This part closes the inner side of a wheel-hub motor and turns with it. Heights run outward from the wheel carrier's face. The motor's drum ends at 44 mm, with a bore of 262.3, an outside of 286 and ten M6 threads on 274 mm. Round the fixed axle sit a ball bearing 45 x 85 x 19 from 17 to 36 mm, and a shaft seal 45 x 62 x 8 from 4 to 12. The brake disc lies between 7 and 15 mm, with a 76 mm hole and five 9 mm holes on 104 mm. Beyond a radius of 80 mm the caliper reaches up to 30 mm; inside the drum, windings and a sensor board begin at 45.7 within a radius of 123 mm, and the 262 mm magnet ring begins at 53. It passes 450 N·m of braking and up to 7.6 kN at the bearing. The air gap is 0.8 mm, and magnets resist assembly. Rain and splash; 240 a year.

With an air gap of 0.8 mm, the bearing must run true to the drum. So I turn the 262.2 mm spigot, the bearing seat and the seal seat in one chucking, from a sawn disc of 6061. The bearing seat is 0.025 mm tight, but 60 K of warming opens it by 85 x 0.000011 x 60 = 0.056 mm against the steel ring. So the ring also gets retaining compound.

A boss of 128 mm carries the brake disc. At 52 mm radius its five M8 screws share 450 / 0.052 = 8.7 kN. The boss gives them threads 15 mm deep, while the plate outside it is only 8 mm thick and clears the caliper by 6 mm. The rim's M6 screws pass the caliper too, so they have button heads: 3.3 mm high, they leave 2.7 mm, where cap heads of 6 mm would rub. The disc's M8 screws have button heads as well: 4.4 mm high, they clear the wheel carrier by 2.6 mm. The inner face stays at 44 mm, short of the sensor board.

An O-ring in a groove 3.2 x 2 mm round the spigot keeps water out. Ten M6 screws hold the rim. Between them are five M6 threads for jacking screws, which lower the drum against the magnets' pull and draw it off again. The magnets also pull sideways, so three long guide studs stand in the drum's threads and run through the rim's 6.6 mm holes: their 0.3 mm of play to each side keeps the drum off the stator. Keep fingers out of the gap. The outside is powder coated, with the threads, the disc's face, its pilot and the seats of the rim's screw heads masked: the pilot has only 0.06 mm of play in the disc, and paint under the disc or under those heads would let the screws go slack.

The part in build123d (millimetres):

```python
"""Motor cover."""

import math
from collections import namedtuple
from build123d import *

PITCH = {3: 0.5, 4: 0.7, 5: 0.8, 6: 1, 8: 1.25, 10: 1.5, 12: 1.75}
CORE = {3: 2.5, 4: 3.3, 5: 4.2, 6: 5, 8: 6.8, 10: 8.5, 12: 10.2}  # tap drills
CLEAR = {3: 3.4, 4: 4.5, 5: 5.5, 6: 6.6, 8: 9, 10: 11, 12: 13}
LEAD_IN = 0.5
TAPER = 1 / 10  # of a tapered hole, on its diameter
PZ = (0, 0, 1)
Drilled = namedtuple("Drilled", "at along d depth kind", defaults=["plain"])


def sin(degrees):
    return math.sin(math.radians(degrees))


def cos(degrees):
    return math.cos(math.radians(degrees))


def circle_of(count, radius, first=0):
    return [(radius * cos(first + 360 * k / count), radius * sin(first + 360 * k / count)) for k in range(count)]


SEAT_FIT = 0.025
INNER_BEARING = (45, 85, 19)
SEAL = (45, 62, 8)
INNER_AT = 17
SEAL_AT = 4
BOND_LINE = 0.15
MAGNET_D = 262
DRUM_D = 286
DRUM_BORE = MAGNET_D + 2 * BOND_LINE
DRUM_AT = 44
COVER_T, COVER_SPIGOT, COVER_RECESS, COVER_SCREWS, COVER_PCD = 8, 8, 250, 10, 274
DISC_AT = 7
DISC_T = 8
DISC_PILOT = 76
DISC_BOSS = 128
DISC_SCREWS = 5
DISC_PCD = 104
O_GROOVE_W = 3.2
O_GROOVE_DEEP = 2


def drill(holes):
    """Cuts a list of holes into the piece that is being built. Threads are plain, at their major diameter."""
    tools = []
    for hole in holes:
        mouth = Plane(hole.at, z_dir=hole.along)
        if hole.kind == "taper":
            tools.append(Solid.make_cone(hole.d / 2, (hole.d - TAPER * hole.depth) / 2, hole.depth, mouth))
        else:
            tools.append(Solid.make_cylinder(hole.d / 2, hole.depth, mouth))
        if hole.kind == "tapped":
            tools.append(Solid.make_cylinder(CORE[hole.d] / 2, 3 * PITCH[hole.d], mouth.offset(hole.depth)))
        if hole.kind == "sunk":
            tools.append(Solid.make_cone(hole.d, hole.d / 2, hole.d / 2, mouth))
    add(tools, mode=Mode.SUBTRACT)


def outline(points, plane=Plane.XY):
    """A closed outline through points; a third number rounds that corner."""
    corners = [Vector(*p[:2]) for p in points]
    radii = [p[2] if len(p) > 2 else 0 for p in points]
    ends, edges = [], []
    for k, (corner, radius) in enumerate(zip(corners, radii)):
        back, on = (corners[k - 1] - corner).normalized(), (corners[(k + 1) % len(corners)] - corner).normalized()
        half = math.acos(max(-1, min(1, back.dot(on)))) / 2
        reach = radius / math.tan(half) if radius else 0
        middle = corner + (back + on).normalized() * (radius / math.sin(half) - radius) if radius else None
        ends.append((corner + back * reach, middle, corner + on * reach))
    for k, (start, middle, end) in enumerate(ends):
        if (start - ends[k - 1][2]).length > 1e-6:
            edges.append(Edge.make_line(ends[k - 1][2], start))
        if middle is not None:
            edges.append(Edge.make_three_point_arc(start, middle, end))
    face = Face(Wire(edges))
    return plane.from_local_coords(face if face.normal_at().Z > 0 else -face)


def turn(points, mode=Mode.ADD, plane=Plane.XY):
    """Revolves a half section of (radius, height) about the plane's z."""
    section = outline(points, Plane(plane.origin, x_dir=plane.x_dir, z_dir=-plane.y_dir))
    revolve(section, Axis(plane.origin, plane.z_dir), mode=mode)


DISC_FACE, COVER_FACE, O_RING_AT = DISC_AT + DISC_T, DRUM_AT - COVER_T, DRUM_AT + 4.4
MOTOR_COVER_HOLES = [Drilled((x, y, COVER_FACE), PZ, CLEAR[6], COVER_T) for x, y in circle_of(COVER_SCREWS, COVER_PCD / 2)]
MOTOR_COVER_HOLES += [Drilled((x, y, DISC_FACE), PZ, 8, 15, "tapped") for x, y in circle_of(DISC_SCREWS, DISC_PCD / 2)]
MOTOR_COVER_HOLES += [Drilled((x, y, COVER_FACE), PZ, 6, COVER_T, "through") for x, y in circle_of(COVER_SCREWS // 2, COVER_PCD / 2, 180 / COVER_SCREWS)]


def motor_cover_section(groove=True):
    seal, pilot, boss, r, spigot, seat, top = SEAL[1] / 2, DISC_PILOT / 2 - 0.03, DISC_BOSS / 2, DRUM_D / 2, DRUM_BORE / 2 - 0.04, (INNER_BEARING[1] - SEAT_FIT) / 2, DRUM_AT + COVER_SPIGOT
    a, b = O_RING_AT - O_GROOVE_W / 2, O_RING_AT + O_GROOVE_W / 2
    cut = [(spigot, a), (spigot - O_GROOVE_DEEP, a), (spigot - O_GROOVE_DEEP, b), (spigot, b)] if groove else []
    return [(seal + LEAD_IN, SEAL_AT - 1), (pilot - 1, SEAL_AT - 1), (pilot, SEAL_AT), (pilot, DISC_FACE), (boss, DISC_FACE), (boss, COVER_FACE - 6), (boss + 6, COVER_FACE), (r - LEAD_IN, COVER_FACE), (r, COVER_FACE + LEAD_IN),
            (r, DRUM_AT), (spigot, DRUM_AT), *cut, (spigot, top - LEAD_IN), (spigot - LEAD_IN, top), (COVER_RECESS / 2, top), (COVER_RECESS / 2, DRUM_AT), (seat + 1, DRUM_AT), (seat, DRUM_AT - 1), (seat, INNER_AT),
            (seal, INNER_AT), (seal, SEAL_AT - 1 + LEAD_IN)]


with BuildPart() as cover:
    turn(motor_cover_section())
    drill(MOTOR_COVER_HOLES)

result = cover.part
```
